- Lets warm air out near the top of an outdoor dry-type transformer cabinet, one at the front and one at the rear.
- At least 125 cm² of free opening in each; no opening may pass a 12.7 mm rod.
- Datum: x from the cabinet's middle, z from the pad.
- It seats on the side walls' flanges, which run inward from x ±287 to ±252. M6 nuts are fixed behind them at x ±266, z 781.
- Below it, a removable panel ends at z 738. Above it, the cover's underside is at z 880.
- A rain hood shelters the face between z 745 and z 828. From 828 to 863 the hood's upright flange lies flat against it.
- It carries no load beyond its own weight, doubled on the truck.
- We make 4,000 a year and cannot pay for cabinet-sized dies.

Free area and the rod test set the slots. Each is 38 x 8 mm, so a 12.7 mm rod cannot enter, and opens 290 mm². Fifty of them, ten across and five high, give 145 cm² against the 125 asked.

The rows lie between z 751 and 811. That puts the lowest slot 6 mm above the hood's lower edge and the highest 17 mm below the hood's crease, so all of them are sheltered. The band above stays plain, because the hood's flange lies on it.

The sheet is 1.52 mm DC01, 569 x 139 mm. Its long edges cross a 504 mm gap unsupported, so both are folded back 15 mm. The folds are 500 mm long and pass between the side flanges. Two 8 mm holes for M6 screws leave room for bending tolerance.

At 4,000 a year there are 200,000 slots to cut. A turret punch makes each with one stroke of a small standard-shaped tool; the press brake and powder coating follow.

The model, in FreeCAD:

```python
"""Grille. The origin is the middle of its lower edge, on the outer face, 739 above the pad; y points into the cabinet."""

import FreeCAD as App
import Part
from FreeCAD import Vector

SHEET, SHEET_R = 1.52, 1.6  # enclosure steel and its inside bend radius
FOLD = SHEET + SHEET_R
CASE_HOLE = 8  # under the heads of the case screws; it takes up the tolerance of the bends
CASE_W = 574
SIDE_FLANGE = 35
OPENING_W = CASE_W - 2 * SIDE_FLANGE - 4  # folds that lie between the side flanges
SLOT_L, SLOT_W, SLOT_PITCH = 38, 8, 46  # air slots, which stop a 12.7 mm rod
PANEL_W = 569
PANEL_TOP, PANEL_RETURN = 738, 15
SCREW_X = 266
GRILLE_Z, GRILLE_H, GRILLE_SCREW_Z = PANEL_TOP + 1, 139, 781
GRILLE_COLUMNS, GRILLE_ROWS, GRILLE_ROW_PITCH = 10, 5, 13


def fillet_bends(shape, y, radius):
    """Round the edges that run along X at the given y."""
    edges = [e for e in shape.Edges
             if abs(e.CenterOfMass.x) < 0.01 and abs(e.CenterOfMass.y - y) < 0.01]
    return shape.makeFillet(radius, edges)


# Channel with the back of its web on y = 0
channel = Part.makeBox(OPENING_W, PANEL_RETURN, GRILLE_H, Vector(-OPENING_W / 2, 0, 0))
channel = channel.cut(Part.makeBox(OPENING_W + 2, PANEL_RETURN, GRILLE_H - 2 * SHEET,
                                   Vector(-OPENING_W / 2 - 1, SHEET, SHEET)))
channel = fillet_bends(channel, SHEET, SHEET_R)
channel = fillet_bends(channel, 0, FOLD)

plate = Part.makeBox(PANEL_W, SHEET, GRILLE_H - 2 * (FOLD + SHEET),
                     Vector(-PANEL_W / 2, 0, FOLD + SHEET))
grille = plate.fuse(channel).removeSplitter()

# Air slot, centred on the origin
x, r = (SLOT_L - SLOT_W) / 2, SLOT_W / 2
slot_wire = Part.Wire([
    Part.LineSegment(Vector(-x, 0, -r), Vector(x, 0, -r)).toShape(),
    Part.Arc(Vector(x, 0, -r), Vector(x + r, 0, 0), Vector(x, 0, r)).toShape(),
    Part.LineSegment(Vector(x, 0, r), Vector(-x, 0, r)).toShape(),
    Part.Arc(Vector(-x, 0, r), Vector(-x - r, 0, 0), Vector(-x, 0, -r)).toShape(),
])
slot = Part.Face(slot_wire).extrude(Vector(0, SHEET, 0))

screw_z = GRILLE_SCREW_Z - GRILLE_Z
holes = []
for column in range(GRILLE_COLUMNS):
    for row in range(GRILLE_ROWS):
        holes.append(slot.translated(Vector(
            (column - (GRILLE_COLUMNS - 1) / 2) * SLOT_PITCH,
            0,
            screw_z + (row - (GRILLE_ROWS - 1) / 2) * GRILLE_ROW_PITCH)))
for screw_x in (-SCREW_X, SCREW_X):
    holes.append(Part.makeCylinder(CASE_HOLE / 2, SHEET, Vector(screw_x, 0, screw_z), Vector(0, 1, 0)))

result = grille.cut(Part.makeCompound(holes)).removeSplitter()
Part.show(result)
```
